In this servo motor's stator, two coils of different phases lie side by side in each of twelve slots. Once they are wound, something must close the slot towards the rotor and keep the two phases apart. It has to slide in from one end.

Radii are from the motor axis. The slot's liner ends in two lips, 0.5 mm thick, which stop at the 2.4 mm wide slot mouth. Each lip is square to its tooth, so the two slope 15° either way. Between a lip and the coil over it there is 0.6 mm. The gap between the coils is 0.65 mm at radius 29.6 and 1.9 mm at radius 35.4; the liner's floor is at 35.5. The core is 52 mm long, and the end turns stand 7 mm out of it at each end.

The winding is fed from a 400 V class inverter, may reach 155 °C and is impregnated afterwards. That makes 240,000 pieces a year.

One T-shaped profile does both jobs, and as its section never changes I extrude it and cut it to length. PPSU stays stiff at 155 °C and insulates well at this thickness.

The wings are 0.5 mm thick, to slip into the 0.6 mm between lips and coils. They slope with the lips and overlap each by about 1.5 mm, so no wire can reach the slot's mouth. They are 6.0 mm across in all.

The stem is 0.5 mm thick, which leaves less than 0.1 mm a side where the coils are closest. It ends 0.03 mm short of the liner's floor, so no turn can cross underneath.

At 64 mm the wedge stands 6 mm out of the core at each end. The stem therefore goes on parting the phases between the end turns.

The part in CadQuery (millimetres):

```python
"""Slot wedge. Pushed in after winding: its wings close the slot over the liner's lips, and its stem parts the two phases."""

import math
import cadquery as cq

SHEET_T, SHEETS = 0.5, 104
STACK_L = SHEETS * SHEET_T
SLOTS = 12
TOOTH_W = 7.5
TOOTH_TIP = 27.6
SLOT_FLOOR = 36
SLOT_R = 0.8
LINER_T = 0.5
WEDGE_T, WEDGE_OVER, WEDGE_PLAY = 0.5, 6, 0.03      # its stem runs on between the end turns


def polar(radius, angle):
    return radius * math.cos(math.radians(angle)), radius * math.sin(math.radians(angle))


def turned_by(point, angle):
    (x, y), (c, s) = point, polar(1, angle)
    return x * c - y * s, x * s + y * c


half, stem = 180 / SLOTS, WEDGE_T / 2
low = TOOTH_TIP + LINER_T + WEDGE_PLAY
under, over = (turned_by((x, -TOOTH_W / 2 - SLOT_R - WEDGE_PLAY), half) for x in (low, low + WEDGE_T))
slope = math.tan(math.radians(half))
side = [under, over, (over[0] + (over[1] - stem) * slope, stem), (SLOT_FLOOR - LINER_T - WEDGE_PLAY, stem)]
wedge = (
    cq.Workplane("XY")
    .workplane(offset=-WEDGE_OVER)
    .polyline([(under[0] + under[1] * slope, 0), *side, *[(x, -y) for x, y in side[::-1]]])
    .close()
    .extrude(STACK_L + 2 * WEDGE_OVER)
)
wedge = wedge.edges("|Z").filter(lambda e: abs(e.Center().y) > 0.01).fillet(0.15)
wedge = wedge.edges("|Z").filter(lambda e: abs(e.Center().y) < 0.01).fillet(0.5)

result = wedge
```
